The top fitting of a folding landing leg. Sizes are from the pivot's axis and the leg's middle plane.

- Leg tube: 25 mm outside; its top is 70 mm below the pivot and its axis 6 mm inboard. A 3.1 mm hole crosses it, in and out, 14 mm below its top.
- Pivot: an 8 mm pin between two housing faces 32.2 mm apart. Two bushes fit it, 10 mm outside and 10 long, with 1 mm flanges.
- One housing face steps in to 8.6 mm from the middle plane, between 16 and 23 mm outboard. That face and the housing's roof, 14.6 mm above the pivot, end 44.6 mm outboard. These housing sizes are level and plumb; the leg's run along and across its tube. Lowered, the leg leans 18 degrees outward; it lifts 80 degrees further, past the face and under the roof.
- Link: on an M4 shoulder screw (6 mm shoulder), 64 mm below the pivot and 9 inboard, on the side of the stepped-in face. The shoulder's end seats 12.9 mm off the middle plane; the link runs from 16 mm out.
- A hard landing twists the pivot sideways with up to 52 N m.
- 120 a year.

The twist wants the bushes far apart, so the eye is 30 mm long and fills the housing but for the flanges and 0.1 mm a side. A blade that wide would strike the housing's step when raised. It therefore narrows to 15 mm between 7 and 15 mm below the pivot, and passes the stepped-in face with 1.1 mm to spare. Raised, the leg points 8 degrees above level. The blade's outer edge at the roof's end, 7.3 mm outboard of the pivot and 46 mm below it as measured on the leg, then stands 7.3 cos 8° + 46 sin 8° = 13.6 mm above the pivot, 1 mm under the roof. The 31 mm body starts 56 mm below the pivot, beyond roof and face.

The blade's smallest section is 16 by 15 mm: 52 N m / 600 mm³ = 87 MPa. The flare raises this locally, to perhaps 150, against 240 for 6061.

Below, a 31 mm body takes the tube in a socket 28 mm deep. A through bolt crosses it on spot-faced seats, so no thread is cut in the 3 mm wall. The link's screw enters solid metal above the tube, and a 6 mm pilot supports its shoulder.

The socket is turned from 42 mm bar, and the blade milled from both sides. The eye's two faces are finished in one set-up, then the piece is anodised.

CAD program (CadQuery, mm):

```python
"""Leg head. The origin lies on the tube's axis, 480 mm below the pivot; x points outboard, y toward the stepped-in face and z up the leg."""

import cadquery as cq

PITCH = {3: 0.5, 4: 0.7, 5: 0.8}
LEAD_IN = 0.5
LEG_D = 25
LEG_TUBE = (11, 410)
LEG_PIVOT, LEG_LINK_PIN, LEG_BOLT = (6, 480), (-3, 416), 396
HEAD_D, HEAD_Z, HEAD_HALF, HEAD_FLAT, HEAD_BOLT_HOLE = 31, (382, 424), 7.5, 15, 3.2
EYE_HALF, EYE_R, EYE_FLARE = 15, 8, (7, 15)  # the head's blade widens to a long eye, between these distances below the pivot
LEG_BUSH_D = 10
LINK_PIN_D = 6
LINK_STUD = 4.5
LINK_SEAT = 12.9

HEAD_BAR, HEAD_TURNED, HEAD_TOP = 42, HEAD_Z[1] + 9, LEG_PIVOT[1] + EYE_R + 1  # the eye is milled from the full bar; the socket and the blade's foot are turned
LEG_HEAD = [((LEG_D + 0.1) / 2 + 0.5, HEAD_Z[0]), (HEAD_D / 2 - 0.5, HEAD_Z[0]), (HEAD_D / 2, HEAD_Z[0] + 0.5), (HEAD_D / 2, HEAD_TURNED), (HEAD_BAR / 2, HEAD_TURNED), (HEAD_BAR / 2, HEAD_TOP),
            (0, HEAD_TOP), (0, LEG_TUBE[1]), ((LEG_D + 0.1) / 2, LEG_TUBE[1]), ((LEG_D + 0.1) / 2, HEAD_Z[0] + 0.5)]

out, up = LEG_PIVOT
r = HEAD_D / 2

# outline in y and z
half = [(30, 0), (30, HEAD_Z[1]), (HEAD_HALF, HEAD_Z[1]), (HEAD_HALF, up - EYE_FLARE[1]), (EYE_HALF, up - EYE_FLARE[0]), (EYE_HALF, HEAD_TOP)]
front = (
    cq.Workplane("YZ")
    .polyline(half + [(-y, z) for y, z in half[::-1]])
    .close()
    .extrude(2 * r, both=True)
    .edges("|X")
    .filter(lambda e: abs(e.Center().z - (up - EYE_FLARE[1])) < 0.01)
    .fillet(8)
)

# outline in x and z
flank = (
    cq.Workplane("XZ")
    .moveTo(-30, 0)
    .lineTo(30, 0)
    .lineTo(30, HEAD_Z[1])
    .lineTo(out + 7, HEAD_Z[1])
    .lineTo(out + EYE_R, up - 20)
    .lineTo(out + EYE_R, up)
    .threePointArc((out, up + EYE_R), (out - EYE_R, up))
    .lineTo(out - EYE_R, up - 20)
    .lineTo(-11, HEAD_Z[1])
    .lineTo(-30, HEAD_Z[1])
    .close()
    .extrude(2 * r, both=True)
    .edges("|Y")
    .filter(lambda e: abs(e.Center().z - HEAD_Z[1]) < 0.01 and abs(e.Center().x) < 20)
    .fillet(5.5)
    .edges("|Y")
    .filter(lambda e: abs(e.Center().z - (up - 20)) < 0.01 and e.Center().x < 0)
    .fillet(30)
)

head = (
    cq.Workplane("XZ")
    .polyline(LEG_HEAD)
    .close()
    .revolve(360, (0, 0), (0, 1))
    .intersect(front)
    .intersect(flank)
)

# the pivot's bore, with a lead-in at both ends
bore = LEG_BUSH_D / 2
head = head.cut(
    cq.Workplane("XY", origin=(out, 0, up))
    .polyline([(0, -EYE_HALF), (bore + LEAD_IN, -EYE_HALF), (bore, -EYE_HALF + LEAD_IN),
               (bore, EYE_HALF - LEAD_IN), (bore + LEAD_IN, EYE_HALF), (0, EYE_HALF)])
    .close()
    .revolve(360, (0, 0), (0, 1))
)

# the link pin's seat and its blind tapped hole, drilled three pitches deeper
link = cq.Workplane("XZ", origin=(LEG_LINK_PIN[0], LINK_SEAT, LEG_LINK_PIN[1]))
head = (
    head.cut(link.circle(LINK_PIN_D / 2).extrude(-r))
    .cut(link.circle(4 / 2).extrude(LINK_STUD + 1.5))
    .cut(link.circle((4 - PITCH[4]) / 2).extrude(LINK_STUD + 1.5 + 3 * PITCH[4]))
)

for side in (1, -1):
    # seats of the leg's bolt and its lock nut
    head = head.cut(cq.Workplane("YZ", origin=(side * HEAD_FLAT, 0, LEG_BOLT)).circle(7 / 2).extrude(side * r))
head = head.cut(cq.Workplane("YZ", origin=(0, 0, LEG_BOLT)).circle(HEAD_BOLT_HOLE / 2).extrude(HEAD_D, both=True))

result = head
```
